The positive pole of a battery cell has to pass 157 A continuously through the lid without touching it or letting electrolyte out. Heights are from the lid's underside, on the pole's axis.

- Lid: 2 mm thick, hole 22 mm, with a pocket 0.6 mm deep round it in the top.
- Below it, from 0 to -1.6: a plastic insulator with a 29 mm hole. Inside that, a rubber ring, bore 19.8, outside 26, 2.25 mm thick when free, to be squeezed by 25 to 35%. Its lip, 22 mm across, fills the lid's hole up to +1.4.
- Above: a terminal plate with a 19 mm hole, from +2.2 to +4.2, which must rest on this part and be welded to it. A plastic collar, from +1.4 to +4.2, is moulded between lid, plate and this part while the ring is held squeezed; it then keeps the squeeze, and the plate off the lid.
- Top: a busbar is laser-welded at +5.1. It needs a flat at least 14 mm across and a mark for centring.
- Underneath: a 1.2 mm aluminium connector with an 8.6 mm hole, to be centred and welded. Nothing may pass through its lower face.
- Room: down to -5, and 35 mm across.

2,000,000 a year.

Current and welding both favour pure aluminium, so this is 1050, cold-headed and then faced to length. The form steps down from a wide flange, without undercuts.

The flange is 34 mm across and 1.8 mm thick. It overlaps the insulator's 29 mm hole by 2.5 mm all round and stops there, which squeezes the ring from 2.25 to 1.6 mm, or 29%. The 20 mm shank stretches the ring's bore slightly and stays 1 mm from the lid.

At +2.2 the shank steps down to 18.96 mm. The plate rests on that shoulder with 0.02 mm of play a side for the ring weld. Above the plate a 45° flank rises 0.9 mm to a 16 mm face with a 2.4 mm dimple. Along the shaft, this face is the smallest section: 157 / 196 mm2 = 0.8 A/mm2.

Below, a pilot 8 mm across and 0.7 mm high centres the connector and ends inside its thickness.

The model, in OpenSCAD:

```openscad
// Positive post. The positive post; z = 0 is the underside of the flange.

$fn = 180;

SHOULDER = 204.5;
HEIGHT = 207.2;
FILM = 0.1;
PATCH_T = 0.3;
LID_T = 2;
PLAY = 0.02;
LID_TOP = SHOULDER - PATCH_T - FILM;
LID_Z = LID_TOP - LID_T;
COLLAR_H = 2.2;
POST_D = 19;
FACE_D = 16;
DIMPLE_D = 2.4;
BOSS_H = HEIGHT - LID_TOP - COLLAR_H;
PLATE_T = 2;
SHANK_D = 20;
FLANGE_D = 34;
FLANGE_T = 1.8;
POST_R = 0.3;
PILOT_D = 8;
PILOT_H = 0.7;
LINER_T = 1.6;
FLANGE_Z = LID_Z - LINER_T - FLANGE_T;

r = POST_D / 2 - PLAY;
top = HEIGHT - FLANGE_Z;
seat = top - BOSS_H - PLATE_T;  // shoulder under the terminal plate

// points of a fillet around the centre [x, y], from angle a to angle b
function arc(x, y, a, b, steps = 12) =
    [for (i = [0 : steps])
        let (t = a + (b - a) * i / steps)
        [x + POST_R * cos(t), y + POST_R * sin(t)]];

module section() {
    polygon(concat(
        [[0, -PILOT_H]],
        arc(PILOT_D / 2 - POST_R, -PILOT_H + POST_R, -90, 0),
        arc(PILOT_D / 2 + POST_R, -POST_R, 180, 90),
        arc(FLANGE_D / 2 - POST_R, POST_R, -90, 0),
        arc(FLANGE_D / 2 - POST_R, FLANGE_T - POST_R, 0, 90),
        arc(SHANK_D / 2 + POST_R, FLANGE_T + POST_R, 270, 180),
        [
            [SHANK_D / 2, seat],
            [r, seat],
            [r, top - BOSS_H],
            [FACE_D / 2 + BOSS_H, top - BOSS_H],
            [FACE_D / 2, top],
            [DIMPLE_D / 2, top],
            [0, top - DIMPLE_D / 2]
        ]
    ));
}

module post() {
    rotate_extrude() section();
}

post();
```
